Design the upper half of the base of a rail-mounted 1,000 V DC surge protector; 60,000 a year, in moulds with up to four slides. Heights are from the mounting plate, x from the rail's centre, y from each plug's middle. It snaps over a lower half 50.3 mm wide, straddles a 35 x 7.5 mm rail, and stays within 54 mm overall and below a cover at 54.5. Three plugs at 17.8 pitch, 39.6 x 17.5, rest at 22.4. Through their support pass 7 x 1 blades at (11.4, -1) and (-11.4, 1), a 2.4 mm pin at (1.7, -3.1) and a 3 mm square key at (2.6, 3). Plug guide tabs are 1.8 thick and 52.4 over their ends. M5 terminal screws at x = 34.5 have 9.5 mm heads reaching 45.7. Live terminals of neighbouring poles are 5.6 mm apart, in cells with a 3.1 mm gap between them, and need 14 mm over surfaces. Wires of 35 mm² enter at the +x end, into cage bores 8.2 wide that reach from 15.3 to 24. This part also holds down what lies in the lower half: the terminal bars, with tops at 11.6 up to a riser at x = 23.8 and at 26 beyond it; a star bridge at x = -11.4, its top at 11.6; a rocker on an axle at x = -19.2, its top at 18.3; and a signal board with its top at 9.3. Each plug's tab at -x has a sprung detent that catches at 41.9. A rail latch, released off the rail, strikes this part with 27 mJ.

The part must snap, take a blow and insulate, so I mould it in PA6 V0. The core forms the inside, the cavity the top and bay, and four slides the sides and ends. Side walls are 1.35 mm at the foot and thicken upward with 0.5° of draft; the top is 1.5 mm.

Partitions that taper from 2.2 mm thick at the top reach down into the gaps between the cells, so that a path from pole to pole must go round them. Round each plug's openings stands a 1 mm kerb, 3.1 mm above the support, in a pan 1 mm deep; it lengthens the path from the blades.

Collars with 6.8 mm holes end 0.1 mm over the 9.5 mm screw heads, so a screwdriver enters but the screws stay in. Guide slots are 2.3 mm wide with 45° lead-ins.

Two pegs catch the latch. They flare from 2.4 to 5.5 mm at a root with R1, to spread the blow. Five windows in each side take the lower half's barbs.

The model, in CadQuery:

```python
"""Housing."""

import math

import cadquery as cq

DRAFT = 0.5
WALL = 1.5
PLAY = 0.1
RAIL_H = 7.5
RECESS_X, HOOK_X, HOOK_Z, BASE_Z = 17.7, -15.3, 6.1, 3  # the heel clears the mounting plate while the foot tilts on
HOOK = [(-RECESS_X, RAIL_H), (-RECESS_X, HOOK_Z), (HOOK_X, HOOK_Z - 0.3), (HOOK_X, HOOK_Z - 1.1), (HOOK_X - 1.3, BASE_Z)]  # opens so the lip tilts in
PITCH = 17.8
POLES, PARTITIONS = (-PITCH, 0, PITCH), (-PITCH / 2, PITCH / 2)
END, SIDE, SIDE_WALL = 44.9, 1.5 * PITCH, 1.35
BASE_X, HEEL_Z, SEAM_Z, SHOULDER_Z, BEVEL = 41.5, 8, 16.7, RAIL_H + 44, 5.2
BAY_X, BAY_Z, NOTCH_X, NOTCH_Z = 20, 22.4, 22.6, 46
BAND = [(END, 35.3), (END - 0.9, 36.6), (END - 0.9, 41), (END, 41.8)]
MARKER_GROOVE = [(40.3, 52.3), (38.8, 49.8), (39.9, 48.7), (40.7, 49.2), (42.6, 47.3), (42.1, 46.5), (43.2, 45.4), (45.7, 46.9)]
SIDE_SNAPS = [(-41.3, 8.6, 3.2), (-25.5, 8.6, 3.4), (0, 12.6, 4.7), (25.5, 8.6, 3.4), (41.3, 8.6, 3.2)]  # x, z, width
SNAP_H = 2.4
ENTRY, ENTRY_Z, PROBE_Z, PROBE_H = 11.2, 13.3, 38.8, 3
SCREW_X = 34.5
ACCESS_D = 6.8
PANEL_X, PANEL_Z, PANEL_T = (-38.4, -29.2), (4.6, 12), 0.15
BLANKS = [(-SCREW_X, y) for y in POLES[1:]]
ACCESS_HOLES = [(SCREW_X, y) for y in POLES] + BLANKS
INNER_X, SKIN_X, PARTITION_X, PARTITION_T = 42.7, END - 1, (2.5, 43.7), 2.2
KERB_X, KERB_Y, KERB_H, KERB_T, PAN_H, CEILING_Z = 17.1, 5.9, 3.1, 1, 1, BAY_Z - 2
DECK_Z = RAIL_H + 1.8
SEAT_Z = RAIL_H + 2.1
CELL_Z = 25.8
LATCH_T = 1
LATCH_Z = 4.75
LATCH_RESERVE = 0.5
WINGS = ((24, 27.3), (33, 37))
STOP_L = 2.4
STOP_ROOT, STOP_FLARE_Z, STOP_R = 5.5, 5.7, 1
WEB_Y = 0.5  # half of the wall inside the plug; a blade lies on each side of it
BLADE_X = 11.4
BLADE_W = 7
BLADE_T = 1
BLADE_Y = WEB_Y + BLADE_T / 2
CAGE_T = 2
CAGE_L = 12
CAGE_W = 8.2
CAGE_Z = 15.3
CAGE_BACK, CAGE_FRONT, CAGE_Y = SCREW_X - CAGE_L / 2 - 0.2, SCREW_X + CAGE_L / 2 + 0.2, (CAGE_W + CAGE_T) / 2
BAR_T = 2
BAR_W = 7.5
BAR_Z = 24
SCREW_L = 16
HEAD_H = 3.7
HEAD_Z = BAR_Z + BAR_T + SCREW_L
COLLAR_H = SHOULDER_Z - HEAD_Z - HEAD_H - PLAY
PIN_X = 1.7
PIN_Y = -3.1
PIN_D = 2.4
PIVOT_X = -19.2
PIVOT_Z = 17.3
ROCKER_T = 2
BOARD_X = (-42, -27.5)
BOARD_RIB_Y = -9.9
TAB_X, TAB_T, TAB_Z, LEAD_IN = 26.2, 1.8, (17.6, 30.1), 0.6
DETENT_Z = 19.5
DETENT_CATCH = 0.7
CARRIER_X = 18.3
CARRIER_Y = 7.25
KEY_X = 2.6
KEY_Y = 3
KEY_W = 3


def block(x0, x1, y0, y1, z0, z1, taper=0):
    """A block by its faces; with a taper it narrows from z0 to z1."""
    return (
        cq.Workplane("XY", origin=((x0 + x1) / 2, (y0 + y1) / 2, z0))
        .rect(x1 - x0, y1 - y0)
        .extrude(z1 - z0, taper=taper)
    )


def mirrored(half):
    """A whole outline from the points of its right half."""
    return half + [(-u, v) for u, v in reversed(half)]


def at_y(y):
    """The x-z plane at y; it extrudes toward -y."""
    return cq.Workplane("XZ", origin=(0, y, 0))


def make_marker_grooves():
    """The grooves for marker tags along both bevels."""
    mouth = cq.Wire.makePolygon([cq.Vector(x, SIDE, z) for x, z in MARKER_GROOVE], close=True)
    inset = SIDE * math.tan(math.radians(DRAFT))
    middle = mouth.offset2D(-inset, "intersection")[0].translate(cq.Vector(0, -SIDE, 0))
    groove = cq.Workplane(obj=cq.Solid.makeLoft([mouth, middle], True))
    return groove.mirror("YZ", union=True).mirror("XZ", union=True)


def make_end_openings():
    """Wire entries, which narrow to the cages' bore, and test slots over them."""
    openings = (
        cq.Workplane("YZ", origin=(END, 0, PROBE_Z))
        .pushPoints([(y, 0) for y in POLES])
        .rect(ENTRY, PROBE_H)
        .extrude(-3)
    )
    entry_mid = ENTRY_Z + ENTRY / 2
    bore_mid = (CAGE_Z + BAR_Z) / 2
    for y in POLES:
        entry = (
            cq.Workplane("YZ", origin=(END, y, entry_mid))
            .rect(ENTRY, ENTRY)
            .workplane(offset=CAGE_FRONT - PLAY - END)
            .center(0, bore_mid - entry_mid)
            .rect(CAGE_W, BAR_Z - CAGE_Z - 2 * PLAY)
            .loft(ruled=True)
        )
        openings = openings.union(entry)
    return openings


def make_latch_peg():
    """A stop that flares toward its rounded root, to take the blow of the latch when this is let go."""
    root, tip = DECK_Z + PLAY, LATCH_Z - LATCH_T / 2 + PLAY
    flank = (
        at_y(1)
        .polyline([(STOP_L / 2 - 0.05, BASE_Z), (STOP_ROOT, BASE_Z), (STOP_ROOT, root), (STOP_ROOT / 2, root), (STOP_L / 2, STOP_FLARE_Z)])
        .close()
        .extrude(2)
        .edges("|Y")
        .filter(lambda e: STOP_L / 2 - 0.01 < e.Center().x < STOP_ROOT - 1)
        .fillet(STOP_R)
    )
    peg = block(-STOP_ROOT, STOP_ROOT, -0.7, 0.7, root, tip, DRAFT)
    return peg.cut(flank).cut(flank.mirror("YZ"))


def make_housing_room():
    """The room inside the housing, between its ribs."""
    roof = SHOULDER_Z - WALL
    room = (
        at_y(SIDE)
        .polyline(mirrored([(END + 1, BASE_Z), (END + 1, SEAM_Z), (INNER_X, SEAM_Z), (INNER_X - 0.3, 44.2), (36.6, roof), (NOTCH_X + WALL + 0.1, roof),
                            (NOTCH_X + WALL, NOTCH_Z - WALL), (BAY_X + WALL + 0.1, NOTCH_Z - WALL), (BAY_X + WALL - 0.15, CEILING_Z)]))
        .close()
        .extrude(2 * SIDE)
    )
    cells = (
        at_y(SIDE)
        .polyline([(CAGE_FRONT, SEAM_Z), (SKIN_X + 0.05, SEAM_Z), (SKIN_X - 0.05, CELL_Z + 0.2), (CAGE_FRONT, CELL_Z + 0.2)])
        .close()
        .extrude(2 * SIDE)
    )
    inner_y = SIDE - SIDE_WALL
    room = room.union(cells).intersect(block(-1.5 * END, 1.5 * END, -inner_y, inner_y, BASE_Z, BASE_Z + SHOULDER_Z, DRAFT))
    # Partitions, which reach down between the floor's cells, and the rib that holds the board down
    for y in PARTITIONS:
        room = room.cut(block(PARTITION_X[0], END, y - PARTITION_T / 2, y + PARTITION_T / 2, SHOULDER_Z, DECK_Z + PLAY, DRAFT))
    room = room.cut(block(-END, BOARD_X[1] - 2, BOARD_RIB_Y - 1, BOARD_RIB_Y + 1, SHOULDER_Z, DECK_Z + PLAY, DRAFT))
    room = room.union(block(PARTITION_X[1], END, -PITCH, PITCH, DECK_Z, SEAM_Z))
    room = room.union(block(-END, 0.2 - INNER_X, -PITCH, PITCH, DECK_Z, SEAM_Z))
    # Collars over the screws, and the walls round the guide tabs' slots
    collars = (
        cq.Workplane("XY", origin=(0, 0, SHOULDER_Z))
        .pushPoints(ACCESS_HOLES)
        .circle(ACCESS_D / 2 + WALL)
        .extrude(-COLLAR_H, taper=DRAFT)
    )
    room = room.cut(collars)
    for y in POLES:
        for x0, x1 in ((BAY_X, CAGE_BACK), (-CAGE_BACK, -BAY_X)):
            room = room.cut(block(x0, x1, y - TAB_T / 2 - 1.3, y + TAB_T / 2 + 1.3, SHOULDER_Z, BAY_Z + TAB_Z[0] - WALL, DRAFT))
    # A braced cross wall behind the cages and ribs before them take the screws' torque
    brace_z = BAR_Z + BAR_T + PLAY
    room = room.cut(block(CAGE_BACK - 1.7, CAGE_BACK + 0.1, -SIDE, SIDE, SHOULDER_Z, brace_z, DRAFT))
    for y in POLES:
        room = room.cut(block(BAY_X, CAGE_BACK, y - 1, y + 1, SHOULDER_Z, brace_z, DRAFT))
        for rib_y in (y - CAGE_Y, y + CAGE_Y):
            room = room.cut(block(CAGE_FRONT, END, rib_y - 0.9, rib_y + 0.9, SHOULDER_Z, brace_z, DRAFT))
    # Ribs that hold down the bars, the star bridge and the rocker's axle
    hold_z = SEAT_Z + BAR_T + PLAY
    for y in POLES:
        room = room.cut(block(BAY_X - 0.2, BAY_X + WALL - 0.15, y - BAR_W / 2, y + BAR_W / 2, BAY_Z, hold_z, DRAFT))
    for y in (-(PITCH + 4) / 2, (PITCH + 4) / 2):
        room = room.cut(block(-BLADE_X - 2.5, -BLADE_X + 2.5, y - 0.7, y + 0.7, BAY_Z, hold_z, DRAFT))
    room = room.cut(block(PIVOT_X - 0.6, PIVOT_X + 0.6, -SIDE, SIDE, PIVOT_Z + ROCKER_T / 2 + 0.15, CEILING_Z))
    # Pegs that keep the latch in when there is no rail
    peg = make_latch_peg()
    for y in PARTITIONS:
        room = room.cut(peg.translate((WINGS[1][0] - LATCH_RESERVE - STOP_L / 2, y, 0)))
    # Funnels that find the sensing pins, and the openings under the beads that hold the plugs
    tip, z = DETENT_CATCH - TAB_X, BAY_Z + DETENT_Z
    for y in POLES:
        funnel = cq.Solid.makeCone(PIN_D / 2 + 0.65, PIN_D / 2 + 0.15, 0.5, cq.Vector(PIN_X, y + PIN_Y, CEILING_Z))
        opening = (
            at_y(y + TAB_T / 2 + 0.15)
            .polyline([(tip + 0.3, z - 4), (tip + 0.1, z + 0.8), (-TAB_X - 0.5, z - 0.3), (-TAB_X - 0.55, z - 4)])
            .close()
            .extrude(TAB_T + 0.3)
        )
        room = room.union(cq.Workplane(obj=funnel)).union(opening)
    return room


def make_guide_slot():
    """The slot for one plug's guide tabs."""
    top = cq.Workplane("XY", origin=(0, 0, SHOULDER_Z))
    length, width = 2 * TAB_X + 1.2, TAB_T + 0.5
    slot = top.rect(length, width).extrude(-(SHOULDER_Z - BAY_Z - TAB_Z[0] + 0.3), taper=DRAFT)
    lead_in = (
        cq.Workplane("XY", origin=(0, 0, SHOULDER_Z))
        .rect(length + 2 * LEAD_IN, width + 2 * LEAD_IN)
        .extrude(-(LEAD_IN + PLAY), taper=45)
    )
    # The bead that the plug's detent clicks under
    tip, z = DETENT_CATCH - TAB_X, BAY_Z + DETENT_Z
    bead = (
        at_y(TAB_T)
        .polyline([(tip, z), (tip, z + 1.5), (tip - 1.5, z + 4), (tip - 1.5, z - 1)])
        .close()
        .extrude(2 * TAB_T)
    )
    return slot.union(lead_in).cut(bead)


housing = (
    at_y(SIDE)
    .polyline(mirrored([(BASE_X, BASE_Z), (END, HEEL_Z), *BAND, (END, SHOULDER_Z - BEVEL), (END - BEVEL, SHOULDER_Z), (NOTCH_X + 0.1, SHOULDER_Z),
                        (NOTCH_X, NOTCH_Z), (BAY_X + 0.25, NOTCH_Z), (BAY_X, BAY_Z)]))
    .close()
    .extrude(2 * SIDE)
)
# DIN foot with its fixed hook
foot = at_y(SIDE).polyline([*HOOK, (RECESS_X, BASE_Z), (RECESS_X, RAIL_H)]).close().extrude(2 * SIDE)
housing = housing.cut(foot).cut(make_housing_room()).cut(make_marker_grooves()).cut(make_end_openings())
for x, z, width in SIDE_SNAPS:
    for y in (SIDE, 2 - SIDE):
        housing = housing.cut(at_y(y).center(x, z).rect(width, SNAP_H).extrude(2))
# The sunk panel for marks, and the lines between the poles
housing = housing.cut(block(*PANEL_X, -SIDE, PANEL_T - SIDE, *PANEL_Z))
for y in PARTITIONS:
    housing = housing.cut(block(END - 0.2, END, y - 0.8, y + 0.8, SEAM_Z, BAND[1][1]))
# Screwdriver holes and two blanked holes
access = (
    cq.Workplane("XY", origin=(0, 0, SHOULDER_Z))
    .pushPoints(ACCESS_HOLES)
    .circle(ACCESS_D / 2)
    .extrude(-COLLAR_H, taper=DRAFT)
)
housing = housing.cut(access)
guide_slot = make_guide_slot()
for y in POLES:
    housing = housing.cut(guide_slot.translate((0, y, 0)))
# Pans and kerbs that lengthen the creepage from the blades, round the openings for blades, sensing pins and coding keys
pan_z, kerb_z = BAY_Z - PAN_H, BAY_Z + KERB_H
inner_x = KERB_X - KERB_T + (kerb_z - pan_z) * math.tan(math.radians(1))
inner_y = KERB_Y - KERB_T + (kerb_z - pan_z) * math.tan(math.radians(1))
kerb = block(-KERB_X, KERB_X, -KERB_Y, KERB_Y, pan_z, kerb_z, 1).cut(
    block(-inner_x, inner_x, -inner_y, inner_y, kerb_z, pan_z, 1)
)
for y in POLES:
    housing = housing.cut(block(-CARRIER_X - 0.3, CARRIER_X + 0.3, y - CARRIER_Y - 0.3, y + CARRIER_Y + 0.3, pan_z, BAY_Z))
    housing = housing.union(kerb.translate((0, y, 0)))
    blades = (
        cq.Workplane("XY", origin=(0, y, BAY_Z))
        .pushPoints([(BLADE_X, -BLADE_Y), (-BLADE_X, BLADE_Y)])
        .rect(BLADE_W + 1.2, BLADE_T + 1)
        .extrude(CEILING_Z - BAY_Z)
    )
    pin = cq.Workplane("XY", origin=(PIN_X, y + PIN_Y, BAY_Z)).circle(PIN_D / 2 + 0.15).extrude(CEILING_Z - BAY_Z)
    key = cq.Workplane("XY", origin=(KEY_X, y + KEY_Y, BAY_Z)).rect(KEY_W + 0.5, KEY_W + 0.5).extrude(CEILING_Z - BAY_Z)
    housing = housing.cut(blades).cut(pin).cut(key)

result = housing
```
